This piece insulates the rear half of a stepper's stator from its eight coils and supports their connections. Heights are from the stack's rear face.

- Stack: 21 mm long; eight poles 4.2 mm wide, 45° apart. The slots between them run from radius 14.6 to flats at 18.85. A second insulator covers the front half.
- Coils: needle-wound, 6.3 mm wide inside, from radius 15.65 to 17.8. The needle works through each slot's mouth, which is 1.4 mm wide.
- Wires cross from coil to coil at heights 4.3 and 4.7.
- Four 0.5 × 5.5 mm terminal pins, 14.75 mm out along their poles and 2.8 to one side, take the winding ends. A board lies at 5.4 over one pole.
- Outward of that pole a lead guide, 9.28 mm wide, begins at radius 19.4. Between heights 2.6 and 6.8 its ears, 12 mm wide, reach in to radius 18.75.
- The housing leaves 7.9 mm of height, from 27.7 mm diameter out to an octagon whose upright flats lie 19.6 mm from the axis and whose slanted ones lie 19.1.
- 30,000 a year.

One moulding can line the slots, hold the coils and carry the terminals. PA6-GF30 is stiff enough for thin walls under winding tension.

Eight liners reach 10.2 mm into the slots, with 0.9 mm walls and 0.05 mm of play. Over each pole the plate is 0.9 mm thick and rounded 0.5 mm where the wire turns. An inner flange, 6.5 mm high, and a low outer rim of 2.4 mm keep the coils in place.

Eight 1 mm pins rise from the rim to 5.4 mm and guide the crossover wires. Two of them, with one flange cut to the same height, also support the board.

The terminal pins are moulded in from 1.4 mm up. Beside them the flange drops to 4 mm, which bares 2.9 mm of pin for wrapping and soldering. The rim is recessed 0.4 mm for the lead guide.

Draft is 0.5°. It narrows the needle openings from 2.4 mm at the flange's top to 2.1 at the liners' ends, still wider than the slots' 1.4 mm mouths. At the needle openings the mould's halves meet on faces leaning 3°, so they shut without rubbing.

CAD program (build123d, mm):

```python
"""Rear insulator. With pins for the crossover wires and the seats of the terminal pins. The board lies on two of the pins and on one pole's flange."""

from math import cos, radians, sin, sqrt, tan
from build123d import *

REAR_L = 9.7
REAR_FLOOR = 1.8
LEAD_IN = 0.3
NOTCH_W = 8.7
NOTCH_DRAFT = 3
NOTCH_MOUTH = NOTCH_W + 2 * (REAR_L - REAR_FLOOR) * tan(radians(NOTCH_DRAFT))
POLES = 8
POLE_W = 4.2
POLE_ANGLE = 360 / POLES
YOKE, SHOE_ROOT, SHOE_TIP, MOUTH = 18.85, 14.8, 14.6, 1.4  # from the axis; MOUTH is the width of a slot's mouth
SLOT_R = 0.5
LINER_T, LINER_PLAY, LINER_L, MOULD_DRAFT = 0.9, 0.05, 10.2, 0.5
NEEDLE_WAY = (4, 2.4)  # where the winding needle enters a slot
SHUT_OFF = 3  # the mould's halves meet across each needle way on a face that leans so much
FLANGE_BORE, FLANGE_BACK, FLANGE_H = 28, 15.55, 6.5
RIM_FLAT, RIM_DIAGONAL = 19.5, 19
REAR_PLATE = 0.9
REAR_RIM_H = 2.4
WIRE_PIN_D, WIRE_PIN_AT, WIRE_PIN_H = 1, (18.45, 7), 5.4  # crossover wires are laid round them at 2 N at most
GUIDE_RECESS = 0.4  # in the rear rim
TERMINAL_D, TERMINAL_L, TERMINAL_Z, TERMINAL_AT = 0.5, 5.5, 1.4, (14.75, 2.8)
TERMINAL_POLES = [(1, -1), (0, 1), (0, -1), (-1, 1)]  # pole and side
WRAP_Z, WRAP_AT, WRAP_ROOM = 4, 3.2, 4  # that side of the flange is lower
COIL_PLAY = 0.02
COIL_R = 0.5
BOARD_Z = WIRE_PIN_H


def polar(radius, angle):
    return radius * cos(radians(angle)), radius * sin(radians(angle))


def turned(point, angle):
    (a, b), (c, s) = point, polar(1, angle)
    return a * c - b * s, a * s + b * c


def slope(angle):
    return tan(radians(angle))


def across_pole(pole, u, v):
    """A place u along that pole and v across it."""
    return Rot(0, 0, pole * POLE_ANGLE) * Pos(u, v)


TERMINAL_PLACES = [across_pole(pole, TERMINAL_AT[0], side * TERMINAL_AT[1]) for pole, side in TERMINAL_POLES]
WIRE_PINS = [turned((WIRE_PIN_AT[0], side * WIRE_PIN_AT[1]), a) for a in range(0, 360, 90) for side in (1, -1)]


def octagon_points(flat, diagonal):
    """An octagon by the distances of its upright and its slanted sides from the axis."""
    side = diagonal * sqrt(2) - flat
    return [turned(p, a) for a in range(0, 360, 90) for p in ((flat, side), (side, flat))]


def outline(points, radius=0, grow=0):
    with BuildSketch() as sketch:
        Polygon(*points, align=None)
        if grow:
            offset(amount=grow, kind=Kind.INTERSECTION)
        if radius:
            fillet(sketch.vertices(), radius)
    return sketch.sketch


def slot_points():
    """A winding slot that lies along x, from one shoe's tip round the yoke to the other's."""
    side = [(SHOE_TIP, -MOUTH / 2), turned((SHOE_ROOT, POLE_W / 2), -POLE_ANGLE / 2), turned((YOKE, POLE_W / 2), -POLE_ANGLE / 2)]
    return [*side, (YOKE / cos(radians(POLE_ANGLE / 2)), 0), *[(a, -b) for a, b in reversed(side)]]


def liner_plugs():
    """The outsides of the eight slot liners."""
    with BuildPart() as plugs:
        with BuildSketch(), PolarLocations(0, POLES, POLE_ANGLE / 2):
            add(outline(slot_points(), SLOT_R, -LINER_PLAY))
        extrude(amount=-LINER_L, taper=MOULD_DRAFT)
        chamfer(plugs.edges().group_by(Axis.Z)[0], LEAD_IN)
    return plugs.part


def mouth_wedges():
    """The mould's wedges in the needle ways. Their leaning faces are the parting, and leave a fine step along the liners' lips."""
    foot = Plane((SHOE_TIP + LINER_PLAY, 0, 0), z_dir=(1, 0, slope(SHUT_OFF)))
    with BuildPart() as wedge:
        with BuildSketch(), Locations((SHOE_TIP, 0)):
            Rectangle(*[size - 2 * FLANGE_H * slope(MOULD_DRAFT) for size in NEEDLE_WAY])
        extrude(amount=-LINER_L, taper=-MOULD_DRAFT)
        split(bisect_by=foot, keep=Keep.BOTTOM)
    with BuildPart() as wedges:
        with PolarLocations(0, POLES, POLE_ANGLE / 2):
            add(wedge.part)
    return wedges.part


def insulator_body(plate, rim_height):
    """Lies on the stack's end (z = 0): liners reach into the slots, a flange and the rim keep each coil on its pole."""
    lean, window = slope(MOULD_DRAFT), -LINER_PLAY - LINER_T
    with BuildPart() as body:
        extrude(outline(octagon_points(RIM_FLAT, RIM_DIAGONAL)), rim_height, taper=MOULD_DRAFT)
        with BuildSketch(Plane.XY.offset(plate)):
            add(outline(octagon_points(YOKE, YOKE), grow=window + plate * lean))
        extrude(amount=FLANGE_H, taper=-MOULD_DRAFT, mode=Mode.SUBTRACT)
        with BuildSketch(Plane.XY.offset(plate)):
            add(outline(octagon_points(FLANGE_BACK, FLANGE_BACK)))
        extrude(amount=FLANGE_H - plate, taper=MOULD_DRAFT)
        Cone(FLANGE_BORE / 2, FLANGE_BORE / 2 + FLANGE_H * lean, FLANGE_H, align=(Align.CENTER, Align.CENTER, Align.MIN), mode=Mode.SUBTRACT)
        add(liner_plugs())
        with BuildSketch(Plane.XY.offset(FLANGE_H)), PolarLocations(0, POLES, POLE_ANGLE / 2):
            add(outline(slot_points(), grow=window + FLANGE_H * lean))
        extrude(amount=-FLANGE_H - LINER_L, taper=MOULD_DRAFT, mode=Mode.SUBTRACT)
        with BuildSketch(Plane.XY.offset(FLANGE_H)), PolarLocations(SHOE_TIP, POLES, POLE_ANGLE / 2):
            Rectangle(*NEEDLE_WAY)
        extrude(amount=-FLANGE_H - LINER_L, taper=MOULD_DRAFT, mode=Mode.SUBTRACT)
        add(mouth_wedges(), mode=Mode.SUBTRACT)
        pole_tops = body.faces().filter_by(Plane.XY).filter_by_position(Axis.Z, plate - COIL_PLAY, plate + COIL_PLAY)
        fillet([edge for top in pole_tops for edge in top.edges().sort_by(SortBy.LENGTH)[:2]], COIL_R)
    return body.part


with BuildPart() as insulator:
    add(insulator_body(REAR_PLATE, REAR_RIM_H))
    with BuildSketch(Plane.XY.offset(WRAP_Z)), Locations(*[across_pole(pole, SHOE_TIP, side * WRAP_AT) for pole, side in TERMINAL_POLES]):
        Rectangle(WRAP_ROOM, WRAP_ROOM)
    extrude(amount=FLANGE_H, taper=-MOULD_DRAFT, mode=Mode.SUBTRACT)
    with BuildSketch(Plane.XY.offset(BOARD_Z)), Locations((SHOE_ROOT, 0)):
        Rectangle(POLE_W, 2 * SHOE_ROOT * slope(POLE_ANGLE / 2))
    extrude(amount=FLANGE_H, mode=Mode.SUBTRACT)
    with BuildSketch(), Locations((RIM_FLAT, 0)):
        Rectangle(2 * GUIDE_RECESS, NOTCH_MOUTH)
    extrude(amount=REAR_RIM_H, taper=-MOULD_DRAFT, mode=Mode.SUBTRACT)
    with BuildSketch(Plane.XY.offset(REAR_RIM_H)), Locations(*WIRE_PINS):
        Circle(WIRE_PIN_D / 2)
    extrude(amount=WIRE_PIN_H - REAR_RIM_H, taper=MOULD_DRAFT)
    with BuildSketch(Plane.XY.offset(TERMINAL_Z)), Locations(*TERMINAL_PLACES):
        Circle(TERMINAL_D / 2)
    extrude(amount=TERMINAL_L, mode=Mode.SUBTRACT)

result = insulator.part
```
